- Joins the three rods of a small guided air cylinder and carries the customer's tool.
- Datum: centre of the underside, z upward.
- An 8 mm piston rod (7.97) stands at x 0 and two 10 mm guide rods (9.96) at x ±23. Their ends reach z 2 and are tapped M5.
- The bearings in the cylinder body set the exact rod centres, and the plate must not force them.
- Low-head M5 × 12 screws are available: head 8.5 × 3.5 mm. Nothing may stand above the tool face.
- Tools bolt on with four M5 screws on 52 × 16 mm, and are changed often.
- The centre rod pushes with up to 201 N; the tool may react at its outer screws. Side load is 27 N.
- Room: 75 × 35 mm. Indoors, 0 to 50 °C.
- 5,000 a year.

Tools come and go, so the four M5 threads are cut in steel. S235 bright flat bar, 25 × 10 mm, needs sawing, milling on both faces, drilling and tapping; its sides stay as drawn. Nickel plating protects it.

The 9.5 mm thickness is a sum: a 4 mm counterbore that sinks the 3.5 mm screw head, 3.5 mm of steel under the head, and a 2 mm seat for the rod end. It is ample in bending. With 201 N at the centre and the reaction at x ±26, the moment is 2,613 N mm, and the drilled mid-section sees about 11 MPa.

The seats are 10.2 and 8.2 mm, and the screw holes 5.5 mm. Each rod can therefore shift by about 0.1 mm and settle on its own bearing line before its screw is tightened. Length and width, 62 × 25 mm, leave 2 mm or more outside the tool threads.

The part in OpenSCAD (millimetres):

```openscad
// Tool plate.

$fn = 96;

M5 = 5;
M5_SINK = 5.6;
EDGE = 0.3;                                     // usual chamfer
GUIDE_PITCH = 46;
PLATE_W = 62;
PLATE_T = 25;
PLATE_H = 9.5;
PLATE_CORNER = 0.4;
TOOL_GRID = [52, 16];
SCREW_CBORE = 9.5;
SCREW_CBORE_DEPTH = 4;
SCREW_HOLE = 5.5;
ROD_SEAT_D = 8.2;                               // loose, so each rod finds its own centre
GUIDE_SEAT_D = 10.2;
ROD_SEAT_DEPTH = 2;
eps = 0.01;

function grid(size) =
    [for (p = [[-1, -1], [1, -1], [1, 1], [-1, 1]]) [p.x * size.x / 2, p.y * size.y / 2]];

module outline() {
    hull() {
        square([PLATE_W - 2 * PLATE_CORNER, PLATE_T], center = true);
        square([PLATE_W, PLATE_T - 2 * PLATE_CORNER], center = true);
    }
}

module blank() {
    hull() {
        linear_extrude(PLATE_H) offset(delta = -EDGE) outline();
        translate([0, 0, EDGE]) linear_extrude(PLATE_H - 2 * EDGE) outline();
    }
}

// 45 degree chamfer on the top rim of a hole of diameter d
module rim_chamfer(d, size) {
    translate([0, 0, PLATE_H - size - eps])
        cylinder(h = size + 2 * eps, r1 = d / 2 - eps, r2 = d / 2 + size + eps);
}

module screw_hole() {
    translate([0, 0, -eps]) cylinder(h = PLATE_H + 2 * eps, d = SCREW_HOLE);
    translate([0, 0, PLATE_H - SCREW_CBORE_DEPTH])
        cylinder(h = SCREW_CBORE_DEPTH + eps, d = SCREW_CBORE);
    rim_chamfer(SCREW_CBORE, EDGE);
}

module tool_hole() {
    translate([0, 0, -eps]) cylinder(h = PLATE_H + 2 * eps, d = M5);
    rim_chamfer(M5, (M5_SINK - M5) / 2);
}

module rod_seat(d) {
    translate([0, 0, -eps]) cylinder(h = ROD_SEAT_DEPTH + eps, d = d);
}

difference() {
    blank();
    for (i = [-1:1]) translate([i * GUIDE_PITCH / 2, 0, 0]) screw_hole();
    for (p = grid(TOOL_GRID)) translate(p) tool_hole();
    // Rod seats
    for (i = [-1, 1]) translate([i * GUIDE_PITCH / 2, 0, 0]) rod_seat(GUIDE_SEAT_D);
    rod_seat(ROD_SEAT_D);
}
```
